A trolley for panel stacks is locked in place by a long pin that drops into a hole in its floor track. The pin's barrel sits high on the trolley's frame, so the pin needs a second hold lower down. One castor is mounted close by, and a single part should do both jobs.

- Datum: the castor's upright centre line.
- Castor: top plate 85 x 105 mm and 4 mm thick, with holes for M8 at ±30 mm across and ±40 mm along. It is fitted from below.
- Above: the end of a 40 mm square steel leg, on the same centre line.
- Pin: 12 mm in diameter, upright, 75 mm along from the centre line. It must slide freely after painting.
- Load: up to 500 kg on the castor; a hand's push of about 160 N on the pin.
- 60 a year.

Leg and castor stand in line, so the weight goes straight through and the part can be a flat plate. I cut it by laser from 8 mm S235 and weld it to the leg's end.

Its front and sides follow the castor's plate, 85 mm wide. At the back it runs on to 95 mm from the centre line, which makes it 147.5 mm long and leaves 13 mm of steel behind the pin hole. That hole is 13.5 mm wide: the pin slides with paint and weld distortion allowed for, yet can lean only 0.75 mm before the plate holds it.

The four castor holes are tapped M8 in the plate itself. Eight millimetres give one diameter of thread, and no nut has to be held beside the leg. The holes lie clear of the 40 mm leg, so the screws can come through.

CAD program (CadQuery, mm):

```python
"""Index plate. A castor plate that also steadies the index pin"""

import cadquery as cq

CASTOR = (85, 105, 128, 4)
CASTOR_Y = 400
CASTOR_SCREWS = [(x, y) for x in (-30, 30) for y in (-40, 40)]
CASTOR_PLATE_T = 8
INDEX_Y = -325
CLEAR = {4: 4.5, 5: 5.5, 6: 6.6, 8: 9, 10: 11, 12: 13.5, 16: 17.5, 20: 22}


def castor_plate(back):
    wide, front = CASTOR[0], -CASTOR[1] / 2
    return (
        cq.Workplane("XY")
        .center(0, (front + back) / 2)
        .rect(wide, back - front)
        .extrude(CASTOR_PLATE_T)
        .edges("|Z")
        .fillet(6)
        .cut(cq.Workplane("XY").pushPoints(CASTOR_SCREWS).circle(8 / 2).extrude(CASTOR_PLATE_T))
    )


plate = castor_plate(CASTOR_Y + INDEX_Y + 20).cut(
    cq.Workplane("XY")
    .center(0, CASTOR_Y + INDEX_Y)
    .circle(CLEAR[12] / 2)
    .extrude(CASTOR_PLATE_T)
)

result = plate
```
